The right wall of a rack-mounted RF generator, 575 mm long and 220 mm high when closed, ties the other panels together. In mm forward (y) from the rear face and up (z) from the underside, it is screwed to the rear panel's flange at y 13, z 35, 116, 187; to the front panel's flange, through the rack ear, at y 559, z 55.75, 110.75, 165.75; to the ear alone at y 539, z 35.75, 185.75; to the cold plate at y 205, 285, 365, 445, z 121; and to a shelf at y 50, 90, z 137. The parts inside the wall end 210 mm from the centreline. Removable 2 mm covers, bent to 2 mm inside radius, lap its edges with 16 mm lips, screwed 10.5 mm in at y 50, 205, 360, 515, and must lie flush. It takes 220 N of weight through the cold plate and 150 N of plug force lengthwise, and earths through its joints. We need 600 a year.

The covers must lie flush, so both long edges step in by 2 mm, the thickness of a cover lip. Each step starts 17 mm from the outside of the chassis, 1 mm past the lip, and is spread over 8 mm of height to leave room for the brake's die. The edges stop 2 mm short of the cover's inside face, clear of its bend radius.

The wall is 2 mm 5052-H32, laser cut and bent. It weighs about 0.7 kg, where steel would weigh 1.9 kg, and this alloy bends without cracking. The load is small: 220 N over four M5 screws is 55 N each, or 55 / (5 × 2) = 5.5 MPa in the sheet. It stays unpainted so that every screwed joint with a bare part carries earth current.

A thread cut in 2 mm sheet would give an M3 screw only four turns, too few for covers that come off for service. The eight cover points and the two for the ear alone are therefore holes for press-in nuts. The other twelve are plain clearance holes.

The model, in CadQuery:

```python
"""Right side."""

import math

import cadquery as cq

CLEAR = {3: 3.4, 4: 4.5, 5: 5.5, 6: 6.6}
PRESS_HOLE = {"Clinch nut M3": 4.2, "Clinch nut M4": 5.4}
STANDOFF = 10
WIDTH, DEPTH, HEIGHT, T = 424, 575, 220, 2
SIDE, WALL = WIDTH / 2, WIDTH / 2 - T
LIP_SCREW = 10.5
JOGGLE_FROM, JOGGLE_TO = 17, 25
SIDE_SCREW_Z = (35, 116, 187)
RACK_H = 221.5
PLATE_Y, PLATE_Z, PLATE_T = 325, 111, 20
DRIVER_Z = 157
SHELF_Z = DRIVER_Z - STANDOFF

# hole places as (y, z)
SIDE_REAR = [(13, z) for z in SIDE_SCREW_Z]
SIDE_PLATE = [(PLATE_Y + y, PLATE_Z + PLATE_T / 2) for y in (-120, -40, 40, 120)]
SIDE_COVER = [(y, z) for y in range(50, 520, 155) for z in (LIP_SCREW, HEIGHT - LIP_SCREW)]
SIDE_FRONT = [(DEPTH - 16, RACK_H / 2 + z) for z in (-55, 0, 55)]
SIDE_EAR = [(DEPTH - 36, RACK_H / 2 + z) for z in (-75, 75)]
SIDE_SHELF = [(y, SHELF_Z - 10) for y in (50, 90)]

# the sheet's two faces from the lower edge to the top of the joggle, with sharp bends
miter = T / 2 * math.tan(math.atan2(T, JOGGLE_TO - JOGGLE_FROM) / 2)
inner = [(WALL - T, 2 * T), (WALL - T, JOGGLE_FROM + miter), (WALL, JOGGLE_TO + miter)]
outer = [(WALL, 2 * T), (WALL, JOGGLE_FROM - miter), (SIDE, JOGGLE_TO - miter)]
profile = (
    inner
    + [(x, HEIGHT - z) for x, z in reversed(inner)]
    + [(x, HEIGHT - z) for x, z in outer]
    + outer[::-1]
)


def is_bend(edge):
    return LIP_SCREW < edge.Center().z < HEIGHT - LIP_SCREW


side = cq.Workplane("XZ").polyline(profile).close().extrude(-DEPTH)

# bends: inside radius one thickness, outside radius two
side = (
    side.edges("|Y")
    .filter(lambda e: is_bend(e) and abs(e.Center().x - WALL) < T / 4)
    .fillet(T)
)
side = (
    side.edges("|Y")
    .filter(lambda e: is_bend(e) and abs(e.Center().x - WALL) > 0.9 * T)
    .fillet(2 * T)
)

result = (
    side.copyWorkplane(cq.Workplane("YZ", origin=(SIDE, 0, 0)))
    .pushPoints(SIDE_REAR + SIDE_SHELF + SIDE_FRONT)
    .hole(CLEAR[4])
    .pushPoints(SIDE_PLATE)
    .hole(CLEAR[5])
    .pushPoints(SIDE_COVER)
    .hole(PRESS_HOLE["Clinch nut M3"])
    .pushPoints(SIDE_EAR)
    .hole(PRESS_HOLE["Clinch nut M4"])
)
```
